Motor leads pass from a connector box down through a window with machined metal edges, and vibration would wear through their insulation. Line that window.

Datum: the box's floor, at the window's centre. The window in the frame is 17 × 20 with 5 mm corner radii. The opening in the box's floor above it is 0.4 larger all round at its top and narrows downward. From the floor's top to the frame's inner face is 19.8 in the middle and slightly more at the sides, and nothing may stick out inside. On one 20 mm side, only 2.2 mm of floor is left before the next opening. Past each 17 mm side stands an M4 screw, 14.6 from the window's centre that way and 4.5 toward that opening. Its head and lock washer are 7 across, and they earth the box through a bare seat 7.5 across, sunk 0.3 into the floor.

Three leads of 3.6 mm and two of 1.5 pass through, and are pulled up through it during soldering. The winding beside it makes the air hot, well over 100 °C. The lining goes in from above and has to stay there. 3,000 a year.

Silicone stays soft in the winding's heat, and it folds enough to be pushed in from above. It is pressed in a shut mould that parts at the top of the flange.

The wall is 1 mm, which leaves an opening of 14.9 × 17.9, ample for five leads with slack to be drawn through. The outside is 0.1 smaller than the window each way, so it slips in without bunching up.

A flange 19 × 22 and 1 thick rests on the floor. It stops the sleeve from dropping through, gives a face for bonding, and covers the upper edge, where the leads turn. It reaches only 0.6 past the floor's opening, so it stays on the 2.2 mm strip. It clears the two screws' washers by only 0.15 and overhangs their bare seats by 0.1. Keep adhesive off those seats, and see that no rubber is caught under the washers as the screws are tightened, or the box may lose its earth.

The sleeve is 19.5 long and ends 0.3 short of the inner face in the middle. Nothing sticks out inside, but the last edge stays bare, so the leads should be dressed toward the middle there.

The model, in build123d:

```python
"""Lead sleeve. It lines the window through the box's floor and the frame; its flange lies on z = 0."""

from build123d import *

WINDOW = (17, 20)
WINDOW_R = 5
SLEEVE_T, SLEEVE_L, SLEEVE_PLAY = 1, 19.5, 0.1  # its lining

with BuildPart() as sleeve:
    with BuildSketch():
        RectangleRounded(WINDOW[0] + 2 * SLEEVE_T, WINDOW[1] + 2 * SLEEVE_T, WINDOW_R + SLEEVE_T)
    extrude(amount=SLEEVE_T)
    with BuildSketch():
        RectangleRounded(WINDOW[0] - SLEEVE_PLAY, WINDOW[1] - SLEEVE_PLAY, WINDOW_R)
    extrude(amount=-SLEEVE_L)
    with BuildSketch():
        RectangleRounded(WINDOW[0] - SLEEVE_PLAY - 2 * SLEEVE_T, WINDOW[1] - SLEEVE_PLAY - 2 * SLEEVE_T, WINDOW_R - SLEEVE_T)
    extrude(amount=SLEEVE_L, both=True, mode=Mode.SUBTRACT)

result = sleeve.part
```
